The visible back half of a toy robot's right shoulder, this part joins the arm to a 10 mm shaft and lets a child turn the arm against friction. From the shoulder's centre towards the body, the shaft has an O-ring (1.5 mm cord) at 6.0 to 7.9 mm and a 13.6 mm flange at 8.0 to 9.9 mm; the chest begins at 14.2 mm, and outwards the shaft ends at 0.5 mm. The upper arm leaves at 41.5° from vertical, outwards. Its tongue is 7.8 mm wide and 3.8 mm thick, centred on the seam, with a 4.95 mm hole 7.4 mm from the centre; the arm's body starts at 12.05 mm. Through that hole comes the front half's 4.6 mm post, 3.1 mm past the seam. The arm may be pulled with 90 N. We make 100,000 a year.

Everything has to close on one seam: shaft, O-ring and arm. I mould this half in red ABS, 1.5 mm thick, as part of a 28 mm ball that clears the chest. A 22.4 mm collar meets the arm.

The shaft runs in 10.2 mm half bores. Next to the flange, a 12.4 mm pocket squeezes the O-ring from 1.5 to 1.2 mm, which gives the friction. The flange is trapped between that rib and the ball's thickened inner side, so a pull on the arm goes into solid plastic.

A slot 7.9 mm wide takes the arm's tongue. One 2.3 mm screw enters from behind, through a well that ends on the tongue. The well has a 1.2 mm deep socket for the front half's post, which centres the two halves. The post runs through the tongue's hole, so the screw only clamps and the post carries the arm.

The part in build123d (millimetres):

```python
"""Right shoulder back."""

from collections import namedtuple
from functools import cache
from math import cos, radians, sin, tan
from build123d import *

LIMB_WALL = 1.5
DRAFT = 0.6
PLAY = 0.2
BACK = 1
Screw = namedtuple("Screw", "d length head high pilot clear bore post floor")
SMALL = Screw(2.3, 6, 4.4, 1.9, 1.8, 2.6, 4.8, 4.6, 1.4)
WELL_WALL = 1.2
SPIGOT = 1.2
ARM_SPREAD = 41.5
RING_SQUEEZED = 1.2
BALL_D, COLLAR_WIDE, COLLAR_END = 28, 22.4, 12
SHAFT_D = 10
CLUTCH_X = (-9.9, -8)
CLUTCH_RING_X = (-7.9, -6)
OUTER_BEARING = (-1.6, 0.2)
ARM_SCREW = 16.4
ARM_TENON = 7.4
TENON_HALF, TENON_WIDE = 1.9, 7.8


def spot(axis, u, v, w):
    """The point at w along an axis; u and v are the other two coordinates, in the order x, y, z."""
    return Vector({"x": (w, u, v), "y": (u, w, v), "z": (u, v, w)}[axis])


def station(axis, w):
    """The sketch plane across an axis, at w."""
    return {"x": Plane.YZ.offset(w), "y": Plane.XZ.offset(-w), "z": Plane.XY.offset(w)}[axis]


def polygon(*corners):
    """A profile through corners (u, v) or (u, v, radius)."""
    face = Face(Wire.make_polygon([c[:2] for c in corners]))
    for corner in (c for c in corners if len(c) > 2):
        face = face.fillet_2d(corner[2], [face.vertices().sort_by_distance(corner[:2])[0]])
    return face


def rectangle(u0, u1, v0, v1, radius=0):
    return polygon(*((u, v, radius)[:3 if radius else 2] for u, v in ((u0, v0), (u1, v0), (u1, v1), (u0, v1))))


def strap(a, b, width):
    """A profile with round ends from point a to point b."""
    with BuildSketch() as sketch:
        SlotCenterPoint(((a[0] + b[0]) / 2, (a[1] + b[1]) / 2), b, width)
    return sketch.face()


def grown(profile, by):
    return Face(profile.outer_wire().offset_2d(by, kind=Kind.INTERSECTION))


def slab(axis, profile, start, end, draft=0):
    """A profile extruded along an axis. With draft it narrows toward its end."""
    base = station(axis, start) * profile
    if not draft:
        return Solid.extrude(base, spot(axis, 0, 0, end - start))
    top = station(axis, end) * grown(profile, -abs(end - start) * tan(radians(draft)))
    return Solid.make_loft([base.outer_wire(), top.outer_wire()], ruled=True)


def rod(axis, u, v, start, end, d, draft=0):
    """A round pin or hole, d across at its start. With draft it narrows toward its end."""
    base, length = Plane(spot(axis, u, v, start), z_dir=spot(axis, 0, 0, end - start)), abs(end - start)
    return Solid.make_cone(d / 2, d / 2 - length * tan(radians(draft)), length, base) if draft else Solid.make_cylinder(d / 2, length, base)


def ball(d, at=(0, 0, 0), poles=(1, 0, 0)):
    return Solid.make_sphere(d / 2, Plane(at, z_dir=poles))


def turned(*profile):
    """A body of revolution about z, through (radius, z) or (radius, z, fillet)."""
    return Solid.revolve(Plane.XZ * polygon(*profile), 360, Axis.Z)


def turned_x(*profile):
    """A body of revolution about x, through (radius, x)."""
    return Rot(0, 90, 0) * turned(*profile)


def half_space(side, axis="y", at=0):
    return slab(axis, rectangle(-150, 150, -150, 150), at, at + side * 150)


def well(axis, u, v, foot, root, screw):
    """The boss that takes a screw's head, from its foot to its root in a wall."""
    return rod(axis, u, v, foot, root, screw.bore + 2 * WELL_WALL, -DRAFT)


def well_bore(axis, u, v, foot, root, screw):
    """What is hollow in a well: the socket that centres the post, the hole for the shank and the room for the head."""
    way = 1 if root > foot else -1
    face = foot + way * SPIGOT
    head = rod(axis, u, v, face + way * screw.floor, root, screw.bore, -DRAFT)
    return head + rod(axis, u, v, foot, root, screw.clear) + rod(axis, u, v, face, foot, screw.post + 0.15, -3)


def within(body, *features):
    """Ribs and bosses, cut off where they run into a wall."""
    return [solid for feature in features for solid in (feature & body).solids()]


ALONG_ARM = Rot(0, -ARM_SPREAD, 0)  # its -z runs from the left shoulder to the elbow
BALL_SCREW, ARM_SCREW_AT = ((way * sin(radians(ARM_SPREAD)), -way * cos(radians(ARM_SPREAD))) for way in (ARM_TENON, ARM_SCREW))


@cache
def shoulder_body(side, inset=0):
    """Half of the shoulder ball, with the collar that the upper arm stands on."""
    r, end = COLLAR_WIDE / 2 - inset, -COLLAR_END + inset
    body = ball(BALL_D - 2 * inset, poles=(0, 1, 0)) + ALONG_ARM * rod("z", 0, 0, 0, -15, 2 * r)
    return body & (ALONG_ARM * turned((0, end), (20, end + 0.4), (20, 20), (0, 20))) & half_space(side)


def shoulder_openings():
    """The shaft's bearings, the pocket that squeezes its O-ring, and the mortise for the upper arm."""
    return [rod("x", 0, 0, -16, OUTER_BEARING[1] + 0.5, SHAFT_D + PLAY) + rod("x", 0, 0, CLUTCH_X[1] - 0.5, CLUTCH_RING_X[1], SHAFT_D + 2 * RING_SQUEEZED),
            ALONG_ARM * slab("y", strap((0, -ARM_TENON), (0, -18), TENON_WIDE + 0.1), -TENON_HALF - 0.05, TENON_HALF + 0.05)]


def shoulder_half(side):
    face = CLUTCH_X[0] - 0.1
    thrust_face = turned_x((0, -15), (15, -15), (15, face + 0.12), (0, face - 0.06))
    ribs = ((CLUTCH_RING_X[0] + 0.05, CLUTCH_RING_X[1] + 1), OUTER_BEARING)
    with BuildPart() as part:
        add(shoulder_body(side))
        add(shoulder_body(side, LIMB_WALL) - thrust_face, mode=Mode.SUBTRACT)
        add(within(shoulder_body(side, LIMB_WALL / 2), *(slab("y", rectangle(*rib, -8, 8), 0, side * 15, -DRAFT) for rib in ribs),
                   well("y", *BALL_SCREW, TENON_HALF, 15, SMALL) if side == BACK else rod("y", *BALL_SCREW, -TENON_HALF, -15, 6.4, -DRAFT)))
        add(shoulder_openings(), mode=Mode.SUBTRACT)
        if side == BACK:
            add(well_bore("y", *BALL_SCREW, TENON_HALF, 15, SMALL), mode=Mode.SUBTRACT)
        else:
            add(rod("y", *BALL_SCREW, TENON_HALF + SPIGOT, -2, SMALL.post, -DRAFT))
            add(rod("y", *BALL_SCREW, TENON_HALF + SPIGOT, -9, SMALL.pilot, DRAFT), mode=Mode.SUBTRACT)
    return part.part


@cache
def make_left_shoulder_back():
    return shoulder_half(BACK)


piece = make_left_shoulder_back()

with BuildPart() as part:
    add(mirror(piece, Plane.YZ, mode=Mode.PRIVATE))

result = part.part
```
